On a robot's servo motor, a toothed pulley has a rim on one side only, so that its belt can be changed. The part wanted here sits on the open end, holds the pulley on the shaft and keeps the belt from running off.

- Pulley: 37.4 mm over the teeth, with an 11 mm bore. Its end stands 0.3 mm beyond the shaft.
- Belt: 6 mm wide; its back runs on a 39.8 mm diameter.
- Shaft: M4 thread in its end, for a cap screw.
- Up to 6 mm of thickness is free under the screw's head.
- Speed up to 5,000 rpm. The belt only brushes the part.
- Removed at each belt change. 400 a year.

A flat disc does both jobs. It is 42 mm across, 1.1 mm above the belt's back all round, so a belt that wanders meets a full edge.

The disc is 1.5 mm DC01 sheet, laser cut and zinc plated, with a 4.5 mm hole for the M4 screw. The screw's head is smaller than the pulley's bore, so tightening dishes the disc a little. It can sink only 0.3 mm before it rests on the shaft's end, and it presses on the pulley all the while. A thicker disc would only add mass to the rotor. Both faces are alike, so it can't be put on the wrong way round.

The part in CadQuery (millimetres):

```python
"""Pulley washer."""

import cadquery as cq

WASHER_T = 1.5
outside = 42
clear = 4.5  # M4 end screw

result = (
    cq.Workplane("XY")
    .circle(outside / 2)
    .circle(clear / 2)
    .extrude(WASHER_T)
)
```
